An operator pushes harness plugs upward into two test sockets with about 50 N. The sockets hang from a column, 31 mm ahead of its centre. Design the foot that holds this stand on a flat aluminium deck, 25 mm thick. The column's lower end is 54 mm wide and 30 deep. Two uprights, 24 mm square, also stand on the foot, 66 mm to each side of the column's centre and 44 mm ahead of it. A tester's foot stands 47 mm behind that centre and a window 85 mm ahead. Column and uprights must come off for replacement, and one stand goes on each of 20 machines a year.

The footprint follows what stands on it: 156 mm wide to the outer faces of the uprights, and 100 deep, which stays 7 mm clear of the tester. Column and uprights are held by M6 screws from below, so their own faces stay clean. Two more M6 go down into the deck from above, beside the column where a key reaches them.

Heads are sunk on both sides, because the base must lie flat and the top stay clear. That takes 6.5 mm of the 16 mm thickness and leaves 9.5 to clamp. Pushing a plug up tips the base about its rear edge: 50 x 71 / 25 = 142 N, shared by the two deck screws. Aluminium is ample for this and mills quickly from a block.

The part in CadQuery (millimetres):

```python
"""Test base. The origin is in the middle of its underside, and -y is ahead; the column's centre is at y = 10."""

import cadquery as cq

CLEARANCE = 6.6
COUNTERBORE = 11.0
GRIP = 9.5

TEST_BASE = (156, 100, 16)
TEST_UPRIGHTS = [(-66, -34), (66, -34)]
TEST_DECK_BOLTS = [(-55, 25), (55, 25)]
TEST_COLUMN_BOLTS = [(-16, 10), (16, 10)]

depth = TEST_BASE[2] - GRIP

result = (
    cq.Workplane("XY")
    .box(*TEST_BASE, centered=(True, True, False))
    # Counterbores in the underside, for the column and the uprights
    .pushPoints(TEST_COLUMN_BOLTS + TEST_UPRIGHTS)
    .circle(COUNTERBORE / 2)
    .cutBlind(depth)
    .faces(">Z")
    .workplane(origin=(0, 0, 0))
    .pushPoints(TEST_COLUMN_BOLTS + TEST_UPRIGHTS)
    .hole(CLEARANCE)
    # The deck's screws have their heads on top
    .pushPoints(TEST_DECK_BOLTS)
    .cboreHole(CLEARANCE, COUNTERBORE, depth)
)
```
